A tape head follows its track by moving ±0.15 mm up and down on two spring strips, driven by a flat coil. The carriage joins head, coil and strips. It has to be light and stiff.

Take as origin the middle of the strips' moving ends, halfway between the two strips; x points to the tape, z up, in mm.

The strips are 7 wide and 0.08 thick, with 9 between them. They come from -x and are held over 5.5 of length, centred on x 0, each by a plate 7 wide and 0.5 thick and an M2 x 4 screw through a 2.3 hole at x 0. The head weighs 1.8 g and is 7 wide and 22 high; its flat back lies at x 2.75, and it must be set square to the tape. The coil, 7 x 7 x 1.6, has its back at x -10.75 and faces a fixed magnet at x -12.75. It pushes with about 0.1 N.

Air up to 50 °C. Yearly need: 50,000.

Coil and head sit at opposite ends, with the strips above and below the space between. So the carriage is a slim beam, 2 mm wide and 6 mm high, that runs back between the strips with 1.5 mm free on each side of it; the motion needs 0.15 mm.

At its rear a plate 1.5 mm thick carries the coil, which stays 0.4 mm from the magnet. At its front is a post 5.5 mm long, where the strips are clamped. Fences 0.83 mm thick stand 7.05 mm apart there and keep the 7 mm strips square. An M2 thread runs right through the post for the clamps above and below.

The head's seat is a flat face with a low fence on each side. The fences place the head sideways but leave it free to be trued in a fixture while its adhesive sets.

Moulded PPS-GF40 is stiff for its weight and keeps its size in moist air. A slide in the tool forms the seat without draft, and the post is cored small and then tapped.

CAD program (FreeCAD, mm):

```python
"""Head carriage. The brief's x 0 lies at x 50.75 here; y and z are the same."""

import math

import FreeCAD as App
import Part
from FreeCAD import Vector

HEAD_X = 57
HEAD_L = 22
FLEX_X = (32.25, 50.75)
FLEX_W = 7
FLEX_GAP = 9
CLAMP_L, CLAMP_T, FENCE = 5.5, 0.5, 0.9
MAGNET_X = FLEX_X[0] + CLAMP_L / 2
COIL_FACE = MAGNET_X + 5


def block(x, width, height):
    """A box between two values on x, centred on the other axes."""
    return Part.makeBox(
        x[1] - x[0], width, height, Vector(x[0], -width / 2, -height / 2)
    )


def clamp_post(body, x, y, hole):
    """A post for both flexures, with fences that keep them and their clamp plates square."""
    height = FLEX_GAP / 2 + CLAMP_T
    inset = height * math.tan(math.radians(0.5))
    a, b = CLAMP_L / 2, FLEX_W / 2 + FENCE
    # the wedge narrows along its y, which is turned to +z and to -z
    half = Part.makeWedge(
        -a, 0, -b, -b + inset, -a + inset,
        a, height, b, b - inset, a - inset,
    )
    post = [
        half.rotated(Vector(0, 0, 0), Vector(1, 0, 0), angle).translated(Vector(x, y, 0))
        for angle in (90, -90)
    ]
    slot_w = FLEX_W + 0.05
    slots = [
        Part.makeBox(
            CLAMP_L, slot_w, FLEX_GAP / 2,
            Vector(x - a, y - slot_w / 2, s * FLEX_GAP * 3 / 4 - FLEX_GAP / 4),
        )
        for s in (-1, 1)
    ]
    bore = Part.makeCylinder(hole / 2, 2 * FLEX_GAP, Vector(x, y, -FLEX_GAP))
    return body.multiFuse(post).removeSplitter().cut(slots).cut(bore)


tapped = 2

seat = FLEX_X[1] + CLAMP_L / 2
carriage = block((COIL_FACE, FLEX_X[1]), 2, 6).fuse(
    block((COIL_FACE, COIL_FACE + 1.5), FLEX_W, 6)
)
carriage = clamp_post(carriage, FLEX_X[1], 0, tapped)
# the head lies on a flat seat between fences, and is trued in a fixture as its glue sets
carriage = carriage.fuse(block((seat - 1, seat + 0.8), FLEX_W + 2 * FENCE, FLEX_GAP))
carriage = carriage.cut(block((seat, HEAD_X), FLEX_W + 0.05, HEAD_L))

result = carriage.removeSplitter()
Part.show(result)
```
